Background: a thin stainless band seals the top of a linear slide. It is fixed only at its two ends, and this part holds one end down.

Requirements:
- Band 30 mm wide and 0.15 mm thick, lying on a flat seat. It ends 5 mm beyond the line of its screw holes.
- Two M3 button screws with 6.9 mm collars, 20 mm apart across the band, passing through the band into M3 threads in the seat.
- The band must not slip or lift at its edges when the carriage's wipers drag on it in either direction.
- The carriage comes within 12 mm of the screw line, at the band's own height.
- Fitted and removed with a hex key, for changing the band.
- Indoor use, in view and within reach of hands.
- 2,000 a year.

The band is too thin to be held by screw heads alone; it would tear at its holes or curl between them. A flat plate spreads the two screws' force over the full width.

It is laser cut from 1.5 mm DC01 steel, tumbled so that no edge is sharp to the hand, and blackened. At 34 mm it covers the 30 mm band with 2 mm over at each side, so the band's corners are never exposed. It is 11 mm long, 5.5 mm either side of the screw line. That covers the band's end by 0.5 mm and leaves half the distance to the carriage free.

The two holes are 3.4 mm, well covered by the 6.9 mm collars. The corners toward the carriage are rounded to 3 mm, the outer ones to 1 mm.

CAD program (FreeCAD, mm):

```python
"""Strip clamp."""

import FreeCAD as App
import Part
from FreeCAD import Vector

CLEAR = {2.5: 2.9, 3: 3.4, 4: 4.5}
CLAMP_L, CLAMP_W, CLAMP_T, CLAMP_PITCH = 11, 34, 1.5, 20
CLAMP_R = (1, 3)  # outer and inner corners

clamp = Part.makeBox(CLAMP_L, CLAMP_W, CLAMP_T, Vector(-CLAMP_L / 2, -CLAMP_W / 2, 0))

for x, radius in zip((-CLAMP_L / 2, CLAMP_L / 2), CLAMP_R):
    corners = [
        e for e in clamp.Edges
        if abs(e.CenterOfMass.x - x) < 1e-4 and abs(e.CenterOfMass.z - CLAMP_T / 2) < 1e-4
    ]
    clamp = clamp.makeFillet(radius, corners)

for y in (-CLAMP_PITCH / 2, CLAMP_PITCH / 2):
    clamp = clamp.cut(Part.makeCylinder(CLEAR[3] / 2, CLAMP_T + 2, Vector(0, y, -1)))

result = clamp
Part.show(result)
```
